On a powered wheelchair the right front wheel rides on a sprung arm. Design the bracket that ties the arm's spring and stops to the frame rail; 50 a year.

Datum: the arm's pivot axis at the rail's outer face. Line A starts there and rises forward at 23.5°.

- The rail is 25 mm high, centred on the pivot, and ends 123 mm ahead. The pivot pin has a 30 mm collar.
- An M8 screw presses on the spring. Its axis crosses A squarely at 70 mm, 19 mm outboard. Its support's underside is 92 mm above A. Load: 740 N.
- Two stop blocks, 25 x 12 mm, are welded on, centred 118 mm ahead and 4 up, and 67 ahead and 97 up. The upper takes 1.6 kN, 19 mm outboard.
- The fender needs M4 threads 60 mm up, 105 ahead and 15 behind.
- The arm moves 7 mm outboard, the wheel 44 mm.
- Wet floors.

Everything hangs on one upright face, except the spring's support, which must stand out square to it. One laser-cut plate with a single bend does both, and it welds flat onto the rail.

The plate is S355, 4 mm thick, and leaves the arm 3 mm. The bent flange is 40 mm wide and reaches 36 mm out, 8 mm short of the wheel. Where it joins the upright, the spring bends it with 740 × 17 / (40 × 4² / 6) = 118 MPa. The flange is tapped M8 for the screw.

Two round windows, 36 and 30 mm, lighten the upright. About 92 mm of plate remain beside them. There the upper stop and the spring, together 2.3 kN and 17 mm off the plate's middle, give some 160 MPa.

A 30.4 mm hole fits round the pivot's collar, so pin, rail and plate can be welded together. The fender's two M4 threads are tapped straight into the plate. Against wet floors the plate is powder coated with the frame after welding, its three threads masked.

The model, in build123d:

```python
"""Right swing bracket. The origin is the pivot's axis at the rail's outer face; line A runs along -x, and on the finished part -z points outboard.
Points given as (y, z) are the chair's: y rearward from the rear axle, z up from the floor."""

import math
from build123d import *

RIGHT = -1
WHEEL_R, WHEELBASE = 127, 620
PLATE = 4
RAIL_OUT = 215
RAIL_Z = 90
SWING_Y = -535
SWING_X = 222
SWING_W = 24
SWING_SLOPE = math.degrees(math.atan2(WHEEL_R - RAIL_Z, WHEELBASE + SWING_Y))
SWING_R = 18
SWING_SPRING_AT = 70
SWING_COLLAR = 30
SPRING_FITTED = 64
SPRING_SEAT = (40, 36)
SPRING_CAP = ([(24, 4), (15.5, 10)], [])
JACK_TRAVEL = 6
SWING_BRACKET = [(-505, 160), (-505, 78), (-520, 70), (-550, 70), (-565, 78), (-646, 78), (-674, 90), (-650, 160), (-612, 208)]
BRACKET_WINDOWS = [(-626, 126, 36), (-540, 136, 30)]  # y, z, diameter
BEND_R = 5
FRONT_FENDER_SCREWS = [(-640, 150), (-520, 150)]
ORIGIN = Location()
SUB = Mode.SUBTRACT


def aim(at, z, x=None):
    return Location(Plane(origin=at, z_dir=z, x_dir=x))


def up(z):
    return Pos(0, 0, z)


def turned_by(point, angle):
    a = math.radians(angle)
    return point[0] * math.cos(a) - point[1] * math.sin(a), point[0] * math.sin(a) + point[1] * math.cos(a)


def listed(items):
    return items if isinstance(items, list) else [items]


def peg(places, d, z0, z1, mode=Mode.ADD):
    with Locations(*[p * up((z0 + z1) / 2) for p in listed(places)]):
        Cylinder(d / 2, abs(z1 - z0), mode=mode)


def hole(places, d, z0, z1):
    peg(places, d, z0, z1, SUB)


def span(width):
    return -width / 2, width / 2


def prism(sketch, z0, z1, mode=Mode.ADD, place=ORIGIN):
    """Extrudes a flat sketch from z0 to z1 of a place."""
    extrude(place * up(z0) * sketch, amount=z1 - z0, dir=Plane(place).z_dir, mode=mode)


def outline(points, radius=0):
    """A polygon; a third number at a corner is its own radius."""
    with BuildSketch() as sketch:
        flat = [tuple(p[:2]) for p in points]
        area = sum(a[0] * b[1] - a[1] * b[0] for a, b in zip(flat, flat[1:] + flat[:1]))
        Polygon(*(flat if area > 0 else flat[::-1]), align=None)
        for p in points:
            if r := (p[2] if len(p) > 2 else radius):
                fillet(sketch.vertices().sort_by_distance((*p[:2], 0))[0], r)
    return sketch.sketch


def handed(part, side, about=Plane.YZ):
    """Pieces are drawn for the left side; the right one is their mirror image."""
    with BuildPart() as piece:
        add(part)
        if side == RIGHT:
            mirror(about=about, mode=Mode.REPLACE)
    return piece.part


def in_swing(point):
    """A point of the side view, in the swing arm's plane."""
    return turned_by((point[0] - SWING_Y, point[1] - RAIL_Z), SWING_SLOPE)


SEAT_FACE = SWING_R + SPRING_FITTED + SPRING_CAP[0][0][1] + JACK_TRAVEL  # underside of the bracket's flange


def swing_bracket_face(top):
    """The bracket's upright, with the neck of its flange running up to top."""
    x0, x1 = (-SWING_SPRING_AT + x for x in span(SPRING_SEAT[0]))
    neck = SEAT_FACE - BEND_R - 6
    with BuildSketch() as face:
        add(outline([(*in_swing(p), 6) for p in SWING_BRACKET] + [(x0, neck, 3), (x0, top), (x1, top), (x1, neck, 3)]))
        Circle(SWING_COLLAR / 2 + 0.2, mode=SUB)
        for y, z, d in BRACKET_WINDOWS:
            with Locations(in_swing((y, z))):
                Circle(d / 2, mode=SUB)
    return face.sketch


side = RIGHT

top = SEAT_FACE + PLATE
flange = [(0, SEAT_FACE - BEND_R - 1), (0, top, BEND_R + PLATE), (SPRING_SEAT[1], top), (SPRING_SEAT[1], SEAT_FACE), (PLATE, SEAT_FACE, BEND_R), (PLATE, SEAT_FACE - BEND_R - 1)]
with BuildPart() as bracket:
    prism(swing_bracket_face(SEAT_FACE - BEND_R - 1), 0, PLATE)
    prism(outline(flange), *span(SPRING_SEAT[0]), place=aim((-SWING_SPRING_AT, 0, 0), (-1, 0, 0), (0, 0, 1)))
    hole([Pos(*in_swing(p)) for p in FRONT_FENDER_SCREWS], 4, 0, PLATE)
    hole(aim((-SWING_SPRING_AT, SEAT_FACE, SWING_X + SWING_W / 2 - RAIL_OUT), (0, 1, 0)), 8, 0, PLATE)

result = handed(bracket.part, side, Plane.XY)
```
